A handheld light meter keeps two AA cells under its curved roof, and this part closes the bay, completes the roof's skin and comes off aft under one thumb (15 N at most), without tools. Measured from the roof's crown and the opening's front edge, the opening is 42 mm wide and 76 mm long, and turns 12 mm down the rear face; the cells lie fore and aft, side by side with their axes 15.8 mm apart, and reach to 3.0 mm below the crown, and along each side a slot from 3.1 to 4.6 mm below it runs 1.6 mm outward under the roof's edge, open at the rear. Under the fixed roof, 5.5 to 6.7 mm ahead of the front edge, a cross rib reaches down to 3.1 mm below the crown, with a 3.4 mm gap at its middle; 3,000 are needed a year, for dusty sites at 0 to 40 °C.

The lid has to slide, hold and let go by thumb alone, so one PC-ABS injection moulding carries skin, guides and spring. The 2 mm skin follows the roof, with 0.2 mm of gap round it, and clears the cells.

Two tongues, 50 mm long and 1.2 mm thick, reach 1.4 mm under the roof's edges and take any lift. At the front, a latch 7 mm wide and 1.1 mm thick snaps up 0.8 mm ahead of the rib; its width spans the rib's gap, yet slides off along the valley between the cells, some 0.1 mm clear of them. Bending it 0.8 mm over about 8.4 mm takes some 7 N at 2.3 GPa, with 1.9% strain. Ramps of 30° in and 35° out turn that into a push of about 9 N to open, at 0.3 friction. The latch's root has a 0.5 mm radius in its upper inner corner, which bending stretches; left sharp, it would crack there with use.

A dimple 0.7 mm deep with three ridges gives the thumb hold, and pressing there helps the latch clear. The weak spot is play in the slots, which may leave only 0.5 mm of catch and, where the lid sinks, let the latch rub on the cells; first mouldings must show it.

The model, in CadQuery:

```python
"""Battery lid. x runs aft, y up and z across: the roof's crown is at y = 214, the opening's front edge at x = 37, its middle at z = -6."""

import math
import cadquery as cq

WALL = 2
TOP = 214
HOOD_SEAM, HOOD_HALF = -6, {1: 34.5, -1: 30}  # the lid's middle, and the roof's reach to either side of it
PLAY = 0.2
LID_FRONT, LID_LOW, LID_HALF, TONGUE, TONGUE_L = 37, 202, 21, 1.5, 50
TRAY_AT = (68.5, 195)
TRAY = (58, 33.4, 14.4)
TRAY_FLANGE = 48.4
TRAY_TOP = TRAY_AT[1] + TRAY[2]
ROOF = TOP - WALL
CATCH_X, CATCH_RIB, CATCH_DEPTH, LATCH = 30.3, (1.2, 1.1), 0.8, (7, 1.1)  # a spring latch on the lid snaps up in front of a rib under the roof


def block(x0, x1, y0, y1, tip, root, draft=0.5):
    """A rib, pad or pocket of these sizes at z = tip, which widens by its draft toward z = root."""
    grow = abs(root - tip) * math.tan(math.radians(draft))
    plane = cq.Plane(((x0 + x1) / 2, (y0 + y1) / 2, root), (1, 0, 0), (0, 0, tip - root))
    return cq.Workplane(plane).rect(x1 - x0 + 2 * grow, y1 - y0 + 2 * grow).extrude(abs(root - tip), taper=draft)


def outline(corners, inset=0, z=0):
    """A closed wire through corners (x, y, radius), each rounded by its radius."""
    path = cq.Workplane("XY", origin=(0, 0, z))
    for i, (x, y, radius) in enumerate(corners):
        corner = cq.Vector(x, y)
        before = (cq.Vector(*corners[i - 1][:2]) - corner).normalized()
        after = (cq.Vector(*corners[(i + 1) % len(corners)][:2]) - corner).normalized()
        half = before.getAngle(after) / 2
        start = corner + before * (radius / math.tan(half))
        middle = corner + (before + after).normalized() * (radius / math.sin(half) - radius)
        end = corner + after * (radius / math.tan(half))
        path = path.lineTo(start.x, start.y) if i else path.moveTo(start.x, start.y)
        path = path.threePointArc((middle.x, middle.y), (end.x, end.y))
    path = path.close()
    if inset:
        path = path.offset2D(-inset)
    return path.val()


def hood_section(reach, inset, z):
    drop, back = 0.025 * reach + 0.001 * reach**2, 0.025 * reach
    return outline([(back, 210.7 - drop, 7), (17, TOP - drop, 60), (113 - back, TOP - drop, 18), (113 - back, 171, 8), (100, 154, 8),
                    (100, 131 + drop, 4), (7 + back, 126.5 + 1.3 * drop, 3), (back, 141 + drop, 50)], inset, z)


def hood(side, inset):
    reaches = (0, 15, HOOD_HALF[side] - inset)
    return cq.Workplane(obj=cq.Solid.makeLoft([hood_section(reach, inset, HOOD_SEAM + side * reach) for reach in reaches]))


def lid_opening(gap):
    # the room of the battery tray, under the lid, is kept free
    shelves = cq.Workplane("XY", origin=(*TRAY_AT, HOOD_SEAM)).box(
        TRAY[0] + 3 * WALL, TRAY[2], TRAY_FLANGE, centered=(True, False, True))
    return (
        block(LID_FRONT + gap, 130, LID_LOW + gap, 230, HOOD_SEAM + LID_HALF - gap, HOOD_SEAM, draft=0.6)
        .faces(">Z").edges("<X").fillet(3 - gap)
        .mirror("XY", (0, 0, HOOD_SEAM), union=True)
        .cut(shelves)
    )


front = TRAY_AT[0] - TRAY[0] / 2
rail = [(0.1, -1.6), (2.2, -1.6), (2.2, -0.15), (1.3, -0.15), (1.3, TONGUE - 0.1), (0.1, TONGUE - 0.1)]
rails = (
    cq.Workplane("YZ", origin=(front + 2.5, 0, 0))
    .polyline([(TRAY_TOP + up, HOOD_SEAM + LID_HALF + out) for up, out in rail]).close()
    .extrude(TONGUE_L)
    .faces(">X").edges("<Y").chamfer(0.6)
    .mirror("XY", (0, 0, HOOD_SEAM), union=True)
)

# ramps of 30 degrees in and 35 out; a thumb on the lid presses it away from the rib
root, top = LID_FRONT + PLAY, ROOF - CATCH_RIB[1] - 0.15
crest, low = top + 0.15 + CATCH_DEPTH, top - LATCH[1]
root_r = 0.5  # rounds the root's upper inner corner, which bending stretches
nook = root_r * (1 - math.sqrt(0.5))  # from that corner to the middle of its arc, along x and y
latch = (
    cq.Workplane("XY", origin=(0, 0, HOOD_SEAM))
    .polyline([(CATCH_X - 3.9, low), (root + 1.3, low), (root + 1.4, ROOF + 0.5), (root, ROOF + 0.5), (root, top + root_r)])
    .threePointArc((root - nook, top + nook), (root - root_r, top))
    .polyline([(CATCH_X + 0.1, top), (CATCH_X - 1.25, crest), (CATCH_X - 1.75, crest), (CATCH_X - 3.9, crest - 1.25)],
              includeCurrent=True).close()
    .extrude(LATCH[0] / 2, both=True)
)

# thumb dimple, with three ridges
thumb = cq.Workplane("XY", origin=(LID_FRONT + 9, TOP, HOOD_SEAM))
dimple = thumb.center(0, 24.3).sphere(25)
ridges = thumb.pushPoints([(x, -0.6) for x in (-2, 0, 2)]).box(0.8, 1, 6)

lid = (
    hood(1, 0).union(hood(-1, 0))
    .cut(hood(1, WALL).union(hood(-1, WALL)))
    .intersect(lid_opening(PLAY))
    .union(rails)
    .union(latch)
    .cut(dimple)
    .union(ridges)
)

result = lid
```
